This handle of a one-hand rope cutter carries a blade, a thumb catch and one end of the return spring. Datum: pivot axis; x towards the hand, y towards the handle's back, z = 0 on the shearing plane.

- Own blade's tang: z −4.5 to 0, ending at x = 40. Its back edge passes (7.5, 13.6) and rises at 15.3°.
- Rivets: 4 mm, swelling to 4.1, at (18.4, 12.2) and (34, 9.9). The catch turns on the first, in front.
- Opposite blade, z 0 to 4.5: must stop against a straight edge 13.4 mm from the pivot, its normal 62° from x.
- Spring unit: 2.3 mm radius ball centred at (51.4, 23.2), with a 2.2 mm peg, pushing outwards with 40 N. Its sleeve is 10.4 mm wide.
- Grip mould: 3.6 mm holes in the back at x = 105 and 160.

The hand pulls 350 N towards −y at x = 150. Expect rain and sweat. We need 100,000 a year.

The handle must be stiff and broad in the palm, yet close tightly round a 4.5 mm tang. A channel pressed from 2 mm C45 sheet does both. It is 15 mm wide outside with a rounded back, and narrows to a 4.8 mm slot at the nose. The change is spread from x = 36.5 to 46.6, so that the sheet isn't drawn sharply.

At 350 N the rim sees about 240 MPa near x = 58. The spring's hole lies in the back, where bending gives about 180 MPa and the hole roughly triples it. The handle is therefore hardened and tempered, then painted.

Inside, 11 mm leaves 0.3 mm on each side of the sleeve. The 3.6 mm hole seats the ball on its edge and takes the peg, and two more of the same size serve the grip mould. All holes are pierced after forming, so that both walls line up. The nose is trimmed straight at 13.4 mm from the pivot to stop the opposite blade.

CAD program (CadQuery, mm):

```python
"""Handle B."""

import math
import cadquery as cq

SHEET, CHANNEL, UNTRIMMED = 2, 11, 27  # wall, inside width, depth before the rim is trimmed
SLOT_PLAY = 0.15  # on each side of the tang, as pressed; setting the rivets closes it
NOSE_X, NOSE_Y, NOSE_SLOPE = 7.5, 17.8, 15.3  # the straight back of the nose
RAMP_FROM, RAMP_TO = 36.5, 46.6  # the nose widens from the tang's thickness to the channel's
BACK = [(54, 26.7), (69, 23.6), (88, 20.7), (112, 23.3), (135, 24.8), (160, 24.9), (174, 27.3), (182, 30.3)]
NOSE_EDGE, NOSE_EDGE_ANGLE, NOSE_CORNER_X = 13.4, 62, 27.8  # the front edge: how far from the pivot, which way, where it ends
RIM = [(39.5, 8.2), (47, 11.5), (56, 12.7), (75, 8.4), (88, 7.1), (112, 10.9), (135, 13.9), (156, 14.3), (167, 16.6), (172.8, 22), (174.6, 30)]
RIVETS = [(18.4, 12.2), (34, 9.9)]
SEAT_X = 51.4
SEAT_HOLE = 3.6
PINS_X = (105, 160)
BLADE = 4.5
RIVET_HOLE = 4.1
SLOT = BLADE + 2 * SLOT_PLAY
SWEEP_END = 181  # past the tip


def polar(r, angle):
    return cq.Vector(r * math.cos(math.radians(angle)), r * math.sin(math.radians(angle)), 0)


def on_line(distance, angle, x):
    """The point at x on the line that passes the pivot at that distance, in the direction of that angle."""
    normal = polar(1, angle)
    return x, (distance - x * normal.x) / normal.y


def nose_back(x):
    return cq.Vector(x, NOSE_Y + (x - NOSE_X) * math.tan(math.radians(NOSE_SLOPE)), 0)


# The outside of a handle's back, from the end of the nose to past the tip
back_line = cq.Edge.makeSpline(
    [nose_back(RAMP_FROM)] + [cq.Vector(x, y, 0) for x, y in BACK],
    tangents=[polar(1, NOSE_SLOPE), polar(1, 23)],
    scale=False,
)


def back_parameter(x):
    """The back line's parameter at x, by bisection."""
    low, high = back_line.paramAt(0), back_line.paramAt(1)
    for _ in range(50):
        middle = (low + high) / 2
        if back_line.positionAt(middle, mode="parameter").x < x:
            low = middle
        else:
            high = middle
    return low


def back_at(x):
    return back_line.positionAt(back_parameter(x), mode="parameter")


def section(back, grow, widened=1):
    """The room in the channel at that point of its back, grown all round."""
    width = SLOT + (CHANNEL - SLOT) * widened
    root_x, root_y = SHEET + width / 2, width / 2 + grow
    rim_x = SHEET + UNTRIMMED - grow / 4
    origin = back + cq.Vector(0, 0, (widened - 1) * BLADE / 2)
    return (
        cq.Workplane(cq.Plane(origin, xDir=(0, -1, 0), normal=(1, 0, 0)))
        .moveTo(root_x, root_y)
        .lineTo(rim_x, root_y)
        .lineTo(rim_x, -root_y)
        .lineTo(root_x, -root_y)
        .threePointArc((SHEET - grow, 0), (root_x, root_y))
        .close()
        .val()
    )


def wave(grow):
    """The room in the channel from the ramp to past the tip, grown all round."""
    path = back_line.trim(back_parameter(RAMP_TO), back_parameter(SWEEP_END))
    return cq.Solid.sweep(section(back_at(RAMP_TO), grow), [], path)


def channel(grow):
    """The room in a whole handle (grow = 0), or its outside (grow = SHEET)."""
    steps = [k / 6 for k in range(7)]
    nose = section(nose_back(RAMP_FROM), grow, widened=0)
    ramp = [section(back_at(RAMP_FROM + s * (RAMP_TO - RAMP_FROM)), grow, s * s * (3 - 2 * s)) for s in steps]
    return (
        cq.Workplane(obj=cq.Solid.extrudeLinear(nose, [], polar(-RAMP_FROM, NOSE_SLOPE)))
        .union(cq.Workplane(obj=cq.Solid.makeLoft(ramp)))
        .union(cq.Workplane(obj=wave(grow)))
    )


def handle_shell():
    return (
        cq.Workplane("XY")
        # The open edge of the channel, behind the nose
        .spline(RIM, tangents=[polar(1, 33), polar(1, 84)], scale=False)
        .lineTo(NOSE_X, RIM[-1][1])
        .lineTo(*on_line(NOSE_EDGE, NOSE_EDGE_ANGLE, NOSE_X))
        .lineTo(*on_line(NOSE_EDGE, NOSE_EDGE_ANGLE, NOSE_CORNER_X))
        .close()
        .extrude(CHANNEL, both=True)
        # Both corners of the front edge
        .edges("|Z")
        .filter(lambda e: e.Center().x < RAMP_FROM and e.Center().y < NOSE_Y)
        .fillet(2)
        .intersect(channel(SHEET))
        .cut(channel(0))
    )


def through_back(d, x):
    """A round pin through the channel's back, at this x."""
    return (
        cq.Workplane("XZ", origin=(x, back_at(x).y - SHEET, 0))
        .circle(d / 2)
        .extrude(CHANNEL / 2, both=True)
    )


rivets = cq.Workplane("XY").pushPoints(RIVETS).circle(RIVET_HOLE / 2).extrude(CHANNEL, both=True)

handle = handle_shell().cut(rivets)
for x in (SEAT_X, *PINS_X):
    handle = handle.cut(through_back(SEAT_HOLE, x))

result = handle
```
